A pipe has to carry diesel fuel from the injection pump to the front injector of an engine that runs at 1,500 rpm. Taking the face of the pump's stub as datum, the injector's stub lies 37 mm forward, 82 mm toward the engine and 297 mm higher. Both point up and have M12 x 1.5 unions to ISO 2974, with a cone of 60° and room for a nipple of 9 mm; the nuts are 16 mm long and bored for a 6 mm pipe. A clip on the inlet manifold can hold a vertical run 37 mm forward of the datum and 208 mm above it. Allow for pressure peaks of 600 bar. 200 are needed a year.

Peaks of 600 bar ask for a thick wall. A pipe of 6 mm with a bore of 2 has a hoop stress of 1.25 x 60 = 75 MPa at its bore. The fuel also presses on the wall there with 60 MPa, so 75 + 60 = 135 MPa counts toward yield, far below the 355 MPa at which P355 yields. The small bore also holds little fuel to compress, which keeps the injection sharp.

The pipe rises straight from the pump for 75 mm, leans forward by 37 over the next 75, and then runs vertically through the clip, which breaks up the longest free length. It turns toward the engine 32 mm above the injector's stub, and down into it.

All bends have a radius of 13, so one tool makes them. The last one leaves 19 mm straight above the stub, in which the nut can slide back. The ends are upset into conical nipples of 9 mm. That is done after the nuts are on, because these can't pass the nipples.

The model, in build123d:

```python
"""Front injection pipe. The origin lies on the crank's axis, with x forward, y from the engine toward the pump and z up; the face of the pump's stub is at (206, 161.4, 194.7)."""

from functools import cache
from math import acos, atan2, cos, degrees, hypot, radians, sin, tan
from build123d import *

ADD = Mode.ADD


def polar(r, angle, about=(0, 0)):
    return about[0] + r * cos(radians(angle)), about[1] + r * sin(radians(angle))


CYLINDER_PITCH = 115
BLOCK_X0 = -70
BLOCK_X1 = 326
BLOCK_TOP = 353
BLOCK_X = (BLOCK_X0 + BLOCK_X1) / 2
CYLINDERS = [BLOCK_X + k * CYLINDER_PITCH for k in (1, 0, -1)]
HEAD_Z = BLOCK_TOP + 1.5
CAM_AT = (-90, 140)
INJECTOR_LEAN = 28
INJECTOR_L = 137
INJECTOR_INLET_L = 21
INJECTOR_TIP_Y = 17
INJECTORS = [Pos(x, INJECTOR_TIP_Y, HEAD_Z) * Rot(-INJECTOR_LEAN, 0, 0) for x in CYLINDERS]
HP_PIPE_D, HP_BORE, CONE_MOUTH_D, NIPPLE_D, NIPPLE_TIP, NIPPLE_BACK = 6, 2, 7.5, 9, -2.5, 2.5  # ISO 2974, M12 x 1.5 with a cone of 60 degrees; from the face of the stub
INJECTOR_INLET = Pos(0, 0, INJECTOR_L - 5) * Rot(INJECTOR_LEAN, 0, 0) * Pos(0, 0, INJECTOR_INLET_L)
MODULE = 3
CRANK_TEETH = 24
IDLER_TEETH = 42
CAM_TEETH = 48
IDLER_REACH, CAM_SPAN = MODULE * (CRANK_TEETH + IDLER_TEETH) / 2, MODULE * (IDLER_TEETH + CAM_TEETH) / 2
IDLER_AT = polar(IDLER_REACH, degrees(atan2(CAM_AT[1], CAM_AT[0]) - acos((IDLER_REACH**2 + hypot(*CAM_AT) ** 2 - CAM_SPAN**2) / (2 * IDLER_REACH * hypot(*CAM_AT)))))
INJECTION_AT = polar(CAM_SPAN, 22, IDLER_AT)
PUMP_OUTLETS = (206, 182, 158)
PUMP_OUTLET_Z = 52
WAYS = {"+X": (1, 0, 0), "-X": (-1, 0, 0), "+Y": (0, 1, 0), "-Y": (0, -1, 0), "+Z": (0, 0, 1), "-Z": (0, 0, -1)}


def across(axis, level):
    return {"X": Plane.YZ.offset(level), "Y": Plane.XZ.offset(-level), "Z": Plane.XY.offset(level)}[axis]


def rounded_path(points, radii, closed):
    """Straight lines through the points, with an arc at each corner that has a radius."""
    points, stations, edges = [Vector(*p) for p in points], [], []
    for k, (p, r) in enumerate(zip(points, radii)):
        if not r:
            stations.append([p])
            continue
        a, b = (points[k - 1] - p).normalized(), (points[(k + 1) % len(points)] - p).normalized()
        half = acos(a.dot(b)) / 2
        stations.append([p + a * (r / tan(half)), p + (a + b).normalized() * (r / sin(half) - r), p + b * (r / tan(half))])
    for k, station in enumerate(stations):
        onward = stations[(k + 1) % len(stations)][0]
        if len(station) == 3:
            edges.append(Edge.make_three_point_arc(*station))
        if (closed or k + 1 < len(stations)) and (onward - station[-1]).length > 1e-6:
            edges.append(Edge.make_line(station[-1], onward))
    return Wire(edges)


def outline(*points):
    """A closed sketch through (u, v) or (u, v, corner radius)."""
    return Face(rounded_path([p[:2] for p in points], [p[2] if len(p) > 2 else 0 for p in points], True))


def disc(d, at=(0, 0)):
    return Face(Wire.make_circle(d / 2, Plane((*at, 0))))


def pierced(sketch, openings):
    return Face(sketch.outer_wire(), [opening.outer_wire() for opening in openings])


def turned(axis, *profile, at=(0, 0), mode=ADD):
    """A revolve of (place along the axis, radius) or (place, radius, corner radius)."""
    origin, way = across(axis, 0).from_local_coords(at), Vector(WAYS["+" + axis])
    revolve(Plane(origin, x_dir=way, z_dir=way.cross(across(axis, 0).x_dir)) * outline(*profile), Axis(origin, way), mode=mode)


def piped(points, d, bend, bore=0, mode=ADD):
    path = rounded_path(points, [0, *[bend] * (len(points) - 2), 0], False)
    section = pierced(disc(d), [disc(bore)]) if bore else disc(d)
    sweep(Plane(points[0], z_dir=Vector(points[1]) - Vector(points[0])) * section, path, mode=mode)


@cache
def make_tube(d, bore, bend, *points):
    with BuildPart() as tube:
        piped(points, d, bend, bore)
    return tube.part


def cone_level(d):
    """Where a union's cone is so wide."""
    return (d - CONE_MOUTH_D) / 2 / tan(radians(30))


@cache
def pipe_nipple():
    """It is upset on the pipe's end once the nut is on."""
    with BuildPart() as nipple:
        turned("Z", (NIPPLE_TIP, HP_BORE / 2), (NIPPLE_TIP, CONE_MOUTH_D / 2 + NIPPLE_TIP * tan(radians(30))), (cone_level(NIPPLE_D), NIPPLE_D / 2), (NIPPLE_BACK, NIPPLE_D / 2), (NIPPLE_BACK, HP_BORE / 2))
    return nipple.part


def injection_pipe_run(k, level):
    """Both ends point down, and stop at this level over the faces of their stubs."""
    x, (y, z) = CYLINDERS[k], INJECTION_AT
    knee, end = (tuple((INJECTORS[k] * INJECTOR_INLET * Pos(0, 0, rise)).position) for rise in (32, level))
    return HP_PIPE_D, HP_BORE, 13, (PUMP_OUTLETS[k], y, z + PUMP_OUTLET_Z + level), (PUMP_OUTLETS[k], y, 270), (x, y, 345), (x, y, knee[2]), knee, end


k = 0

start, *_, end = injection_pipe_run(k, 0)[3:]
with BuildPart() as pipe:
    add(make_tube(*injection_pipe_run(k, NIPPLE_BACK)))
    add([Pos(face) * pipe_nipple() for face in (start, end)])

result = pipe.part
```
